Low-shank presser foot for straight stitching, 20,000 a year. It holds the cloth down on the feed dog and lets it slide forward. Datum is the bar's axis and the sole. The presser bar is 6.32 mm in diameter; an M3 thumb screw enters it from the sewer's left, 19 mm above the sole, and the bar ends 8 mm above the sole. The needle, up to 1.1 mm thick, comes down 14 mm from the bar towards the sewer. The dog has two toothed rows, 2 mm wide, 3.8 mm either side of the needle line and 18 mm long, centred on the needle. More than 9 mm above the sole, the needle's clamp sweeps to within 7.8 mm of the bar's axis. The spring presses with up to 32 N. The user changes feet by hand and must be able to draw the thread under the foot from the front. Seams must not catch on it.

A flat sole and an upright with a half-round seat make an awkward shape to press or machine from solid, so it is investment cast in steel, with only the 3.2 mm screw hole drilled. Nickel lets cloth slide.

The sole is 11 mm wide, covering both dog rows, which reach 4.8 mm from the middle. Its front end curves up 1.8 mm so that it climbs seams. A slot 2.4 mm wide runs from the open toe to 2.6 mm past the needle: the thread slips in from the front, and a 1.1 mm needle has 0.65 mm a side.

The upright embraces the bar from one side only, so the foot comes off sideways once the screw is out. It is 9 mm wide, clear of the needle clamp by 3.3 mm.

The sole is 2.4 mm thick. If all 32 N landed at the toe end of its flat, 17.5 mm from the upright, and only the 4.5 mm of its width that joins the upright took the bending, the stress would be 560 / 4.3 = 130 MPa. Plain cast steel yields at 200 MPa or more.

The model, in CadQuery:

```python
"""Presser foot."""

import cadquery as cq

PLAY = 0.03
BAR_D = 6.35
PRESSER_X = 14
FOOT_SCREW_Z = 19

FOOT_W = 11
FOOT_SOCKET = 8


def make_presser_foot():
    sole = (
        cq.Workplane("XZ")
        .polyline([(-27, 2.4), (-27, 1.8), (-22, 0), (5, 0), (6, 2.4)])
        .close()
        .extrude(FOOT_W / 2, both=True)
        .edges(cq.selectors.NearestToPointSelector((-22, 0, 0)))
        .fillet(8)
        .edges(cq.selectors.NearestToPointSelector((5, 0, 0)))
        .fillet(2)
    )
    slot = (
        cq.Workplane("XY", origin=(-30, 0, 0))
        .box(30 + 2.6 - PRESSER_X, 2.4, 3, centered=(False, True, False))
        .edges("|Z")
        .fillet(1.1)
    )
    post = (
        cq.Workplane("XY", origin=(0, 1, 2.4))
        .box(9, FOOT_W / 2 - 1, 24 - 2.4, centered=(True, False, False))
        .edges("|Z")
        .fillet(0.8)
    )
    socket = (
        cq.Workplane("XY", origin=(0, 0, FOOT_SOCKET))
        .circle((BAR_D - PLAY) / 2)
        .extrude(24 - FOOT_SOCKET)
    )
    screw_hole = (
        cq.Workplane("XZ", origin=(0, FOOT_W / 2, FOOT_SCREW_Z))
        .circle(3.2 / 2)
        .extrude(3)
    )
    return sole.cut(slot).union(post).cut(socket).cut(screw_hole)


result = make_presser_foot()
```
